This is the shell of a plug-on electrical box for indoor use; every other part hangs on it. We need 3,000 a year. Sizes are in mm from the middle of the closed box's underside, in the plane of the rear plate's outer face: x right (seen from the rear), y forward, z up. The closed box is 215 × 305 × 140.

- Rear plate, 2 thick: M6 at (x,z) (±63.5,293), (96,254), (96,114), (±96,34), (−96,163.5).
- Front cover, 200 × 226 × 2, centred at z 185: M4 at x ±92, z 80/290. Earth screws at x −81.5, z 209–257 are driven through the front.
- Sliding floor, 208 wide, underside z 2: M4 at x ±50, z 15.
- M20 glands: x −50/0/50, z 48.
- Handle, 300 N upward: 4 mm rivets, both walls, y 51, z 279/295.
- Left wall (y,z): latch M6 (65,226), (35,256), M3 (95,265.8); earth stud M5 (100,215).
- Right wall: hook, 150 N: 4 mm rivets, y 21/45, z 66.5.

The shell carries a handle, a latch and a hook on thin walls, and it has to open at the back, front and bottom. I fold it from 2 mm DC01 sheet, laser cut, with 1.5 mm inside radii and 2 mm reliefs beside the turned-in flanges, then powder coat it with the earth points masked.

Rear flanges 22 mm wide take the seven M6 clinch nuts. The top has flanges 35 mm deep that lie inside both side walls. The handle's rivets pass through wall and flange together, so the lift goes into the top as well as the sides, and one more rivet each side closes the corner.

Two feet, turned in at the bottom and 110 mm long, carry the sliding floor at z 2. The front opening is 165 × 186 mm and sits 7.5 mm left of centre, so its edge at x −90 lets a driver reach the earth screws straight on. The front wall keeps a band below the opening for the glands.

The model, in FreeCAD:

```python
"""Body."""

import math

import FreeCAD as App
import Part
from FreeCAD import Vector

WIDTH, HEIGHT, DEPTH = 215, 305, 140
SHEET, BEND_R = 2, 1.5
SIDE_X, FRONT_Y, CORNER = WIDTH / 2, DEPTH - SHEET, SHEET + BEND_R
LIP, RELIEF, SEAM = 22, 2, 0.2
RIGHT_LIP_Z, LEFT_LIP_Z, TOP_LIP_W, FOOT_LIP_END = (12, 275), (12, 200), 26, 112
FOOT_LIP = 23
TIE_YS, TIE_DROP, TIE_RIVET = (10, 66), 35, (20, 292)  # flanges of the top, riveted inside the side walls
SCREW_X, TOP_SCREW_X, TOP_SCREW_Z = 96, 63.5, 293
PLATE_SCREWS = [(-TOP_SCREW_X, TOP_SCREW_Z), (TOP_SCREW_X, TOP_SCREW_Z),
                *[(SCREW_X, z) for z in (254, 114, 34)], *[(-SCREW_X, z) for z in (163.5, 34)]]
BOTTOM_SCREWS = [(-50, 15), (50, 15)]
COVER_W, COVER_H, COVER_Z, COVER_EDGE = 200, 226, 185, 8
OPENING_W, OPENING_H, OPENING_X = 165, 186, -7.5  # set to the left, so that a driver reaches the earth screws straight on
COVER_SCREWS = [(i * (COVER_W / 2 - COVER_EDGE), COVER_Z + j * (COVER_H / 2 - COVER_EDGE)) for i in (-1, 1) for j in (-1, 1)]
GLAND_XS, GLAND_Z, GLAND_HOLE = (-50, 0, 50), 48, 20.2  # M20 x 1.5 to EN 62444
BODY_STUD = (-SIDE_X, 100, 215)
CLEAR = {4: 4.5, 6: 6.6}
CLINCH = {4: (5.4, 7.9, 2), 5: (6.4, 8.7, 2), 6: (8.7, 11, 4)}  # hole, body, height
RIVET_HOLE = 4.1
STUD_D = 5
BUS_BOTTOM = 72
HANDLE_Y = 51
HANDLE_RIVET_ZS = (295, 279)
LATCH_Y = 65
LATCH_Z = 226
LATCH_STOP, LATCH_POST_Y = (-30, 30), 30
ANCHOR_D = 4
LATCH_WASHER = 0.5
NECK_D = 2.4
NECK_AT = 7.9
LATCH_SPRING_L = 43
LATCH_SPRING_AT = Vector(-SIDE_X - LATCH_WASHER - NECK_AT, LATCH_Y + LATCH_POST_Y, LATCH_Z - NECK_D / 2)
LATCH_SCREWS = [(LATCH_Y, LATCH_Z), (LATCH_Y + LATCH_STOP[0], LATCH_Z + LATCH_STOP[1]),
                (LATCH_SPRING_AT.y, LATCH_SPRING_AT.z + LATCH_SPRING_L - ANCHOR_D / 2)]
HOOK_AT = Vector(119, 1.5, BUS_BOTTOM - 5.5)
BRACKET_RIVET_YS = (21, 45)
FRONT = Vector(0, 1, 0)
BACK = Vector(0, -1, 0)
UP = Vector(0, 0, 1)
DOWN = Vector(0, 0, -1)


def front_holes(y, points, d):
    """Holes at points (x, z), from depth y to the front."""
    return Part.makeCompound([Part.makeCylinder(d / 2, SHEET, Vector(x, y, z), FRONT) for x, z in points])


def side_holes(x, points, d, depth=SHEET):
    """Holes at points (y, z), from x to the left."""
    return Part.makeCompound([Part.makeCylinder(d / 2, depth, Vector(x, y, z), Vector(-1, 0, 0)) for y, z in points])


def corner_placement(middle, x_dir, y_dir):
    """Placement square to a bend; middle lies on the outer corner."""
    return App.Placement(Vector(*middle), App.Rotation(x_dir, y_dir, x_dir.cross(y_dir), "XYZ"))


def folded(middle, x_dir, y_dir, x_leg, y_leg, length):
    """Sheet with one bend; the legs are measured from the outer corner."""
    outer = CORNER - CORNER * math.sqrt(0.5)
    inner = CORNER - BEND_R * math.sqrt(0.5)

    def at(x, y):
        return Vector(x, y, -length / 2)

    profile = Part.Wire([
        Part.makeLine(at(x_leg, 0), at(CORNER, 0)),
        Part.Arc(at(CORNER, 0), at(outer, outer), at(0, CORNER)).toShape(),
        Part.makeLine(at(0, CORNER), at(0, y_leg)),
        Part.makeLine(at(0, y_leg), at(SHEET, y_leg)),
        Part.makeLine(at(SHEET, y_leg), at(SHEET, CORNER)),
        Part.Arc(at(SHEET, CORNER), at(inner, inner), at(CORNER, SHEET)).toShape(),
        Part.makeLine(at(CORNER, SHEET), at(x_leg, SHEET)),
        Part.makeLine(at(x_leg, SHEET), at(x_leg, 0)),
    ])
    sheet = Part.Face(profile).extrude(Vector(0, 0, length))
    sheet.Placement = corner_placement(middle, x_dir, y_dir)
    return sheet


def turn_in(body, middle, inward, along_wall, length, height):
    """Bends a flange in from a wall's edge, between two reliefs; middle lies on the outer corner."""
    notch_length = length + 2 * RELIEF
    notch = Part.makeBox(SHEET, CORNER + RELIEF, notch_length, Vector(0, 0, -notch_length / 2))
    notch.Placement = corner_placement(middle, inward, along_wall)
    return body.cut(notch).fuse(folded(middle, inward, along_wall, height, 2 * CORNER, length))


mid_x, flat_x = SIDE_X - SHEET / 2, SIDE_X - CORNER

# front and top
body = folded((0, FRONT_Y, HEIGHT), DOWN, BACK, HEIGHT, FRONT_Y - SHEET, 2 * flat_x)
# front and sides
for i in (-1, 1):
    body = body.fuse(
        folded((i * SIDE_X, FRONT_Y, HEIGHT / 2), Vector(-i, 0, 0), BACK, SIDE_X, FRONT_Y - SHEET, HEIGHT - 2 * CORNER)
    )

# sides and top close up to a seam
seam_depth = FRONT_Y - CORNER - SHEET
side_top = HEIGHT - SHEET - SEAM
top_x = SIDE_X - SHEET - SEAM
body = body.fuse(Part.makeBox(2 * top_x, seam_depth, SHEET, Vector(-top_x, SHEET, HEIGHT - SHEET)))
for i in (-1, 1):
    body = body.fuse(
        Part.makeBox(SHEET, seam_depth, side_top - CORNER, Vector(i * mid_x - SHEET / 2, SHEET, CORNER))
    )
body = body.removeSplitter()

for i, (z0, z1) in ((-1, LEFT_LIP_Z), (1, RIGHT_LIP_Z)):
    inward = Vector(-i, 0, 0)
    body = turn_in(body, (i * SIDE_X, SHEET, (z0 + z1) / 2), inward, FRONT, z1 - z0, LIP)
    body = turn_in(body, (i * TOP_SCREW_X, SHEET, HEIGHT), DOWN, FRONT, TOP_LIP_W, LIP)
    body = turn_in(body, (i * top_x, sum(TIE_YS) / 2, HEIGHT), DOWN, inward, TIE_YS[1] - TIE_YS[0], TIE_DROP)
    body = body.fuse(
        folded((i * SIDE_X, (SHEET + FOOT_LIP_END) / 2, 0), inward, UP, FOOT_LIP, 2 * CORNER, FOOT_LIP_END - SHEET)
    )
body = body.removeSplitter()

body = body.cut(front_holes(SHEET, PLATE_SCREWS, CLINCH[6][0]))

# wiring opening
opening = Part.makeBox(OPENING_W, SHEET, OPENING_H,
                       Vector(OPENING_X - OPENING_W / 2, FRONT_Y - SHEET, COVER_Z - OPENING_H / 2))
corners = [e for e in opening.Edges if abs(e.Vertexes[0].Y - e.Vertexes[1].Y) > SHEET / 2]
body = body.cut(opening.makeFillet(6, corners))

front = FRONT_Y - SHEET
left = SHEET - SIDE_X
right = SIDE_X
for drilled in (
    front_holes(front, COVER_SCREWS, CLINCH[4][0]),
    front_holes(front, BOTTOM_SCREWS, CLEAR[4]),
    front_holes(front, [(x, GLAND_Z) for x in GLAND_XS], GLAND_HOLE),
    side_holes(right, [TIE_RIVET, *[(HANDLE_Y, z) for z in HANDLE_RIVET_ZS]], RIVET_HOLE, WIDTH),
    side_holes(right, [(y, HOOK_AT.z) for y in BRACKET_RIVET_YS], RIVET_HOLE),
    side_holes(left, LATCH_SCREWS[:2], 6.2),
    side_holes(left, LATCH_SCREWS[2:], 3.2),
    side_holes(left, [BODY_STUD[1:]], STUD_D),
):
    body = body.cut(drilled)

result = body
Part.show(result)
```
